Inside a dry vacuum pump, a stainless bellows separates the vacuum outside it from the air inside. We need the flange that joins its fixed end to the housing's bulkhead; 4,000 a year.

With the bulkhead's face as datum, the bellows begins 10 mm ahead. It ends in an edge 138 mm outside and 0.8 mm thick, and the joint must be helium tight. A 63 mm bearing nose stands through the middle, and the flange is lowered over it, hanging 4.5 mm off centre; the nose tapers to 55 mm over its last 7 mm. Six M4 screws come through the bulkhead from behind on a 36 mm radius, first at 30°, and reach 8 mm past the face. Two 4 mm pins at a 42 mm radius, at 0° and 180°, stand 5 mm proud and set the bellows' angle; they should stay in the flange. An O-ring in the bulkhead needs a flat face from 94 to 101 mm diameter. The bellows passes on up to 1.5 N m of twist. One side sees clean vacuum, so nothing may rust or outgas.

The joint to the bellows decides most of this part. A 0.8 mm edge can only be welded cleanly to something equally thin, so the flange carries a lip 0.8 mm thick and 2 mm high at its 138 mm rim. A thick edge would draw the heat away and leave the bellows to burn. 304L welds well and suits vacuum. The ring is turned from hollow bar, lip included, then passivated.

The body is 8 mm thick, which gives the M4 screws thread over their full reach, two diameters. With the lip it fills the 10 mm up to the bellows.

The bore is 64 mm, half a millimetre clear of the nose all round, with a 1 mm chamfer to lead it on. That makes the mouth 66 mm wide, so it passes over the nose's 55 mm tip up to 5.5 mm off centre, and the taper brings the flange in from its 4.5 mm. Screws and pins all lie inside the O-ring, so their holes can go right through without a leak. The pin holes are reamed to 3.98 mm and grip the pins. At 1.5 N m each pin carries only 18 N; what matters is that the angle can't shift.

The model, in build123d:

```python
"""Bellows foot."""

from math import cos, radians, sin
from build123d import *

def polar(r, angle):
    return r * cos(radians(angle)), r * sin(radians(angle))


def circle_of(r, count, start=0):
    return [polar(r, start + 360 * k / count) for k in range(count)]


BELLOWS_OD = 138
PLY = 0.16
PLIES = 5
WELD_LIP = 2
FOOT_R = BELLOWS_OD / 2
FOOT_BORE = 64
FOOT_T = 8
FOOT_CHAMFER = 1
FOOT_SCREWS, FOOT_PINS = circle_of(36, 6, 30), circle_of(42, 2)  # the screws come through the bulkhead from behind
PIN_HOLES = (3.98, 4.1)


def turned(*profile):
    """A solid of revolution about z from (radius, z) corners."""
    with BuildPart() as solid:
        with BuildSketch(Plane.XZ):
            Polygon(*profile, align=None)
        revolve(axis=Axis.Z)
    return solid.part


def weld_lip(z, way):
    """(radius, z) corners of the lip on a flange's face, from inside out."""
    inside, outside, top = BELLOWS_OD / 2 - PLY * PLIES, BELLOWS_OD / 2, z + way * WELD_LIP
    return [(inside, z), (inside, top), (outside, top), (outside, z)]


bore = FOOT_BORE / 2
with BuildPart() as foot:
    add(turned((bore + FOOT_CHAMFER, 0), (bore, FOOT_CHAMFER), (bore, FOOT_T), *weld_lip(FOOT_T, 1)[:3], (FOOT_R, 0)))
    for places, d in ((FOOT_SCREWS, 4), (FOOT_PINS, PIN_HOLES[0])):
        with Locations(*places):
            Hole(d / 2)

result = foot.part
```
